Supports a solar frame over the sloping shoulder of a buoy's housing. Datum: the shoulder's upper edge, measured outward and up; mm.

- The shoulder falls outward at 45°. It has M4 inserts 12 and 36 down the slope, square to it, for cap screws 12 long.
- The frame's flat underside starts 4.9 out and 11.5 up, and falls outward at 20°.
- An M4 screw comes down through the frame and reaches about 5 below its underside. At some places it stands 5 from the frame's upper edge, at others 107. One shape must serve both.
- Worst load: a hand on the frame's corner presses about 200 N down at the 107 position.
- Sun and rain.
- 72 a year, six to a buoy.

The load hangs well outside the footing, so this is a bracket in bending. I print it in ASA on its side, so that the load runs along the layers and not across them.

It is a wedge 14 mm thick, with a 48 mm foot on the shoulder and its upper face under the frame. From the outer screw to the foot's lower end the lever is about 72 mm, so 200 N gives 14 N m. The foot's two screws share that by distance, and the upper one pulls with about 360 N. Each clamps a 6 mm seat, and its head goes in through a teardrop bore, which prints lying down without support.

A window lightens the middle and leaves a 4 mm chord under the frame.

Both frame screw positions have a hole for an M4 heat-set insert, 7 mm deep. Only the one in use is filled, and all six pieces stay alike.

The model, in OpenSCAD:

```openscad
// Rafter. A wedge between the housing's shoulder and a solar frame.
//
// Outward is -Y and up is Z; the shoulder's upper edge, the brief's datum, lies at Y = -66, Z = 120.

$fn = 96;

CLEAR = 4.5;  // M4
INSERT_HOLE = 5.6;
INSERT_DEPTH = 7;
LID_Z = 120;  // the shoulders lie under the solar frames
RIDGE_HALF = 66;
SHOULDER = 45;
FRAME_W = 132;
FRAME_T = 15;
FRAME_Y = 138;
FRAME_Z = 123;
TILT = 20;
FRAME_SCREW_Y = 61;
LOW_SCREW_Y = -41;
RAFTER_T = 14;
RAFTER_FOOT = 48;
RAFTER_TAIL = 10;
RAFTER_SCREWS = [12, 36];
RAFTER_SEAT = 6;
RAFTER_CHORD = 4;  // a window lightens it: its ends along the frame, and from the foot
WINDOW_TOP = [14, -30];
WINDOW_SILL = [58, 6];
ROUNDING = 1.5;
eps = 0.01;

// Points of the side view, as [Y, Z]
function on_slope(y, z) = [-FRAME_Y + y * cos(TILT) - z * sin(TILT),
                           FRAME_Z + y * sin(TILT) + z * cos(TILT)];
function on_shoulder(down) = [-RIDGE_HALF - down * cos(SHOULDER),
                              LID_Z - down * sin(SHOULDER)];

corners = [
    on_shoulder(0),
    on_slope(FRAME_W / 2, -FRAME_T),
    on_slope(LOW_SCREW_Y - RAFTER_T / 2, -FRAME_T),
    on_slope(LOW_SCREW_Y - RAFTER_T / 2, -FRAME_T - RAFTER_TAIL),
    on_shoulder(RAFTER_FOOT)
];
window = [
    for (y = WINDOW_TOP) on_slope(y, -FRAME_T - RAFTER_CHORD),
    for (y = WINDOW_SILL) on_shoulder(RAFTER_FOOT) + [-y, RAFTER_CHORD]
];

module slope() {
    translate([0, -FRAME_Y, FRAME_Z]) rotate([TILT, 0, 0]) children();
}

module shoulder_plane() {
    translate([0, -RIDGE_HALF, LID_Z]) rotate([SHOULDER, 0, 0]) children();
}

module rounded(points) {
    offset(r = ROUNDING) offset(delta = -ROUNDING) polygon(points);
}

module side() {
    difference() {
        rounded(corners);
        rounded(window);
    }
}

// a teardrop, as it is printed on its side
module teardrop() {
    circle(r = 4);
    rotate(-45) square(4);
}

module foot_screw() {
    translate([0, 0, -eps])
        cylinder(d = CLEAR, h = RAFTER_SEAT + 2 * eps);
    translate([0, 0, RAFTER_SEAT])
        linear_extrude(RAFTER_FOOT) teardrop();
}

module rafter() {
    difference() {
        rotate([90, 0, 90])
            linear_extrude(RAFTER_T, center = true) side();

        shoulder_plane()
            for (down = RAFTER_SCREWS)
                translate([0, -down, 0]) foot_screw();

        slope()
            for (y = [FRAME_SCREW_Y, LOW_SCREW_Y])
                translate([0, y, -FRAME_T - INSERT_DEPTH])
                    cylinder(d = INSERT_HOLE, h = INSERT_DEPTH + eps);
    }
}

rafter();
```
